A small robot's head nods on a piece that turns with its neck. Please design that piece.

Datum: the neck servo's axis at its lid; x left, y back, z up, in mm. The neck horn is 17 across, with its face at z 5 and four M2 holes on a 13 circle; its hub, 7.6 across, stands 1 above that face. The head servo's axis runs sideways at y 20, z 24.8. Its output arm hangs down, 6.4 wide (6 below z 9.5) and 2 thick, between x 13.2 and 15.2. The arm ends at z 0.8 and has a 2.3 screw hole at z 3.5. The chin, of radius 18 about that axis, spans x −14 to 10.5 and swings ±30°. The head servo's lid, at x 11, swings with it.

The neck turns ±90° past a fixed post, so stay within x 17.8. The head weighs about 30 g, and each servo can stall at 0.49 N·m. Indoor use, one a year.

The piece has to join a horn below to a thin arm at one side, and pass under a swinging chin between them. PLA, filament printed upside down, gives this shape with the horn seat on top.

A round body 19.6 mm across sits over the horn. Two M2 screws at the back pull it down. In front, the heads of two screws in the horn enter blind sockets, so the visible side stays closed.

The tail under the chin is hollowed to a radius of 18.8 mm, which leaves 0.8 mm of clearance and 5.2 mm of material at the lowest point. At its left end stands a socket for the servo's arm. From z 6.6 to 15.4 it closes round the arm on all four sides, so its walls share the nodding torque with the single screw, which also keeps the arm in. Below that it is open, for the screw. The arm has 0.1 mm of play at each side and the screw 0.15 mm in its hole, so at stall the arm bears on the socket's top and on the screw, 11.5 mm lower, with 0.49 / 0.0115 = 43 N. A 2 × 6 tapping screw has 4 mm in the PLA. The arm pushes it 1 mm outside the hole and so tilts it, which makes the pressure at the hole's mouth 4 + 6 × 1 / 4 = 5.5 times the mean of 43 / (2 × 4) = 5.4 MPa. That is 30 MPa, and PLA yields at about 50. The outer wall is 1.8 mm and ends at x 17.2, inside the post's limit.

The part in FreeCAD (millimetres):

```python
"""Neck turret. Stands on the neck horn; its tail passes under the chin, and an upright socket holds the head servo's lever. Origin: the neck servo's face."""

import FreeCAD as App
import Part
from FreeCAD import Vector

X = Vector(1, 0, 0)
Y = Vector(0, 1, 0)
Z = Vector(0, 0, 1)
HEAD_AT = (0, 20, 24.8)  # head pitch axis, from the neck servo's face
COLLAR_H = 2
HORN_D = 17
HORN_FACE = 5
HORN_PCD = 13
HUB_D, HUB_H = 7.6, 1
HORN_HOLES = [(a * HORN_PCD / 8 ** 0.5, b * HORN_PCD / 8 ** 0.5) for a in (1, -1) for b in (1, -1)]
LEVER_L, LEVER_W, LEVER_T = 21.3, 6, 2  # single-arm horn of the head servo
FIT = 0.2
GAP = 0.5
LEAD_IN = 0.4
CLEAR_D, PILOT_D, COUNTERBORE_D, PEG_D, PEG_H = 2.3, 1.6, 4.4, 3.8, 2
SCREW_SEAT = HORN_FACE + 2.4
PILOT_DEPTH = 6
TURRET_D, TURRET_Z, TURRET_TOP, TURRET_BASE = 17.6, 3, 15.4, (0.8, 6)  # heights over the neck servo's face
TURRET_SCREWS, TURRET_PEGS = HORN_HOLES[0::2], HORN_HOLES[1::2]  # behind and in front
UPRIGHT_W, UPRIGHT_FLANK, UPRIGHT_LIP = 13, 4, 6.6  # socket that holds the head servo's lever on all four sides, above its screw
HEAD_FACE = 11
CHIN_R = 18


def spots(points, z=0):
    return [App.Placement(Vector(x, y, z), App.Rotation()) for x, y in points]


# Where the head servo's horn sits: z along its output, x along its arm
LEVER_SEAT = App.Placement(Vector(*HEAD_AT) + X * HEAD_FACE, App.Rotation(Y, 90))
LEVER_Z = COLLAR_H + FIT


def block(x, y, z):
    """A rectangular pad or pocket between the given limits."""
    return Part.makeBox(x[1] - x[0], y[1] - y[0], z[1] - z[0], Vector(x[0], y[0], z[0]))


def both(half):
    return -half, half


def turned(*steps):
    """A solid of revolution about z through (diameter, z) steps."""
    points = [Vector(0, 0, steps[0][1])]
    points += [Vector(d / 2, 0, z) for d, z in steps]
    points += [Vector(0, 0, steps[-1][1]), points[0]]
    return Part.Face(Part.makePolygon(points)).revolve(Vector(0, 0, 0), Z, 360)


def bore(shape, places, *steps):
    """A stepped hole at each place."""
    tool = turned(*steps)
    for place in places:
        shape = shape.cut(tool.transformed(place.toMatrix()))
    return shape


def plan(z, x0, x1, y0, y1, radius):
    """A rounded rectangle at the given height, for a loft."""
    r = radius
    k = r * (1 - 0.5 ** 0.5)

    def line(xa, ya, xb, yb):
        return Part.LineSegment(Vector(xa, ya, z), Vector(xb, yb, z)).toShape()

    def arc(xa, ya, xm, ym, xb, yb):
        return Part.Arc(Vector(xa, ya, z), Vector(xm, ym, z), Vector(xb, yb, z)).toShape()

    return Part.Wire([
        line(x0 + r, y0, x1 - r, y0),
        arc(x1 - r, y0, x1 - k, y0 + k, x1, y0 + r),
        line(x1, y0 + r, x1, y1 - r),
        arc(x1, y1 - r, x1 - k, y1 - k, x1 - r, y1),
        line(x1 - r, y1, x0 + r, y1),
        arc(x0 + r, y1, x0 + k, y1 - k, x0, y1 - r),
        line(x0, y1 - r, x0, y0 + r),
        arc(x0, y0 + r, x0 + k, y0 + k, x0 + r, y0),
    ])


def pan_holes(shape, places, depth, access):
    return bore(shape, places, (CLEAR_D, -depth), (CLEAR_D, 0), (COUNTERBORE_D, 0), (COUNTERBORE_D, access))


def pilots(shape, places, depth=PILOT_DEPTH, d=PILOT_D):
    return bore(shape, places, (d, -depth), (d, -0.3), (d + 0.6, 0))


def horn_seat(shape, face, pegs=HORN_HOLES):
    """The recess for the 17 mm horn, the pilot for its hub, and the blind sockets on its 13 mm circle."""
    recess, hub = HORN_D + 2 * FIT, HUB_D + FIT
    top = HORN_FACE + HUB_H + FIT
    shape = bore(shape, [App.Placement()], (recess + 2 * LEAD_IN, face), (recess, face + LEAD_IN), (recess, HORN_FACE), (hub, HORN_FACE), (hub, top))
    return peg_holes(shape, pegs)


def peg_holes(shape, pegs=HORN_HOLES):
    """Blind sockets for the heads of the peg screws"""
    socket = PEG_D + 1.5 * FIT
    return bore(shape, spots(pegs, HORN_FACE), (socket + 0.2, 0), (socket, 0.3), (socket, PEG_H + FIT))


_, y, z = HEAD_AT
ear, slot, (low, high) = HEAD_FACE + LEVER_Z, LEVER_W / 2 + 1.5 * FIT, TURRET_BASE

turret = turned((TURRET_D + 2, TURRET_Z), (TURRET_D + 2, HORN_FACE + GAP), (TURRET_D + 0.8, HORN_FACE + 4), (TURRET_D, TURRET_TOP - 1),
    (TURRET_D - 2, TURRET_TOP))
turret = turret.rotated(Vector(0, 0, 0), Z, 90)  # seam towards the tail
turret = turret.fuse(block(both(HEAD_FACE - GAP), (4, y + 4.4), (TURRET_Z, TURRET_TOP - 3))).removeSplitter()
turret = turret.fuse(block((-HEAD_FACE + GAP, ear), (y - UPRIGHT_W / 2, y + UPRIGHT_W / 2), (low, high))).removeSplitter()
turret = turret.cut(Part.makeCylinder(CHIN_R + 0.8, 30, Vector(-15, y, z), X)).removeSplitter()
turret = turret.fuse(block((HEAD_FACE + GAP, ear + UPRIGHT_FLANK), (y - UPRIGHT_W / 2, y + UPRIGHT_W / 2), (low, TURRET_TOP))).removeSplitter()
turret = turret.cut(block((ear, ear + LEVER_T + FIT), (y - slot, y + slot), (0, z)))
turret = turret.cut(block((ear, ear + UPRIGHT_FLANK), (y - slot, y + slot), (0, UPRIGHT_LIP))).removeSplitter()  # open over the lever's screw
mouth = (ear, ear + LEVER_T + FIT, y - slot, y + slot)
wide = [v + k * LEAD_IN for v, k in zip(mouth, (-1, 1, -1, 1))]
turret = turret.cut(Part.makeLoft([plan(TURRET_TOP - LEAD_IN, *mouth, 0.1), plan(TURRET_TOP, *wide, 0.4)], True, False))
turret = horn_seat(turret, TURRET_Z, pegs=TURRET_PEGS)
turret = pan_holes(turret, spots(TURRET_SCREWS, SCREW_SEAT), SCREW_SEAT - HORN_FACE, 8)
turret = pilots(turret, [LEVER_SEAT * App.Placement(Vector(LEVER_L, 0, LEVER_Z), App.Rotation())])

result = turret
Part.show(result)
```
